This hub joins a motor shaft to the sliding friction disc of its holding brake. Distances run forward from the face of the spacer behind the hub.

- Shaft seat: 21.94 mm. A 6 × 6 × 14 mm round-ended key, sunk 3.5 mm, starts at 0.5 mm.
- A nut clamps the hub between the spacer, 28 mm across, and a shaft shoulder of 28 mm at 16 mm.
- Bought disc: internal involute spline, module 1.5, 26 teeth, 20°, reaching from −1 to 7.5 mm. It must slide freely by 0.2 mm and follow wear.
- The hub passes a 51 mm eye in the brake.
- Holding torque 12 N m; dry, about 110 °C.
- The hub is turned by hand into the disc at assembly.
- 3,000 a year.

The disc fixes the tooth form, so the hub is a short gear: 26 teeth of module 1.5, 42 mm over the tips. That passes the 51 mm eye with 4.5 mm to spare all round. The teeth are thinned by 0.1 mm so that the disc slides; the cost is a little play when the brake holds.

The teeth run the full 16 mm, so a hob can pass straight through and the disc always has spline ahead of it. Chamfers of 0.5 mm help the hub find the disc.

The key decides the material. Twelve newton metres at 11 mm is 1,090 N, on 8 mm of straight key and 2.2 mm of flank: 62 MPa, easy for C45. The broached keyway leaves about 3.6 mm of metal under the tooth roots. The hub is turned, hobbed, broached and blackened.

CAD program (build123d, mm):

```python
"""Brake hub."""

import math
from build123d import *

LEAD_IN = 0.5
SPLINE_M, SPLINE_TEETH, SPLINE_PLAY, BRAKE_HUB_L = 1.5, 26, 0.1, 16
BRAKE_SEAT_D = 22
BRAKE_KEY = (6, 6, 14, 3.5)
KEY_CLEAR = 0.3


def polar(radius, degrees):
    return radius * math.cos(math.radians(degrees)), radius * math.sin(math.radians(degrees))


def outline(points, plane=Plane.XY):
    """A closed outline through (u, v) or (u, v, corner radius)."""
    with BuildSketch() as shape:
        with BuildLine():
            Polyline(*[p[:2] for p in points], close=True)
        make_face()
        for u, v, radius in (p for p in points if len(p) == 3):
            fillet(shape.vertices().sort_by_distance((u, v, 0))[0], radius)
    return plane * shape.sketch


def half_section(points):
    """The (radius, z) outline of a round piece."""
    return outline(points, Plane.XZ)


def ring_section(bore, outside, z0, z1, edge=0.0):
    """The half section of a ring with chamfered edges."""
    a, b = bore / 2, outside / 2
    if not edge:
        return half_section([(a, z0), (b, z0), (b, z1), (a, z1)])
    return half_section([(a + edge, z0), (b - edge, z0), (b, z0 + edge), (b, z1 - edge), (b - edge, z1), (a + edge, z1), (a, z1 - edge), (a, z0 + edge)])


def keyway_reach(key, bore):
    """From the axis to the floor of a hub's keyway."""
    return bore / 2 + key[1] - key[3] + KEY_CLEAR


def spline_outline(play, dedendum, addendum):
    """Involute teeth at 20 degrees, one on +x; play thins them, and their depths are in modules."""
    pitch = SPLINE_M * SPLINE_TEETH / 2
    base, root, tip = pitch * math.cos(math.radians(20)), pitch - dedendum * SPLINE_M, pitch + addendum * SPLINE_M
    involute = lambda r: math.degrees(math.tan(math.acos(base / r)) - math.acos(base / r))
    half = lambda r: 90 / SPLINE_TEETH - math.degrees(play / 2 / pitch) + involute(pitch) - involute(max(r, base))
    with BuildSketch() as shape:
        with BuildLine():
            for turn in (i * 360 / SPLINE_TEETH for i in range(SPLINE_TEETH)):
                for way in (1, -1):
                    if root < base:
                        Line(*[polar(r, turn + way * half(r)) for r in (root, base)])
                    ThreePointArc(*[polar(r, turn + way * half(r)) for r in (max(root, base), pitch, tip)])
                CenterArc((0, 0), tip, turn - half(tip), 2 * half(tip))
                CenterArc((0, 0), root, turn + half(root), 360 / SPLINE_TEETH - 2 * half(root))
        make_face()
    return shape.sketch


SPLINE_D = SPLINE_M * (SPLINE_TEETH + 2)

with BuildPart() as hub:
    extrude(spline_outline(SPLINE_PLAY, 1.25, 1), amount=BRAKE_HUB_L, dir=(0, 0, 1))
    revolve(ring_section(BRAKE_SEAT_D, SPLINE_D + 0.01, 0, BRAKE_HUB_L, LEAD_IN), Axis.Z, mode=Mode.INTERSECT)
    Box(keyway_reach(BRAKE_KEY, BRAKE_SEAT_D), BRAKE_KEY[0], BRAKE_HUB_L, align=(Align.MIN, Align.CENTER, Align.MIN), mode=Mode.SUBTRACT)

result = hub.part
```
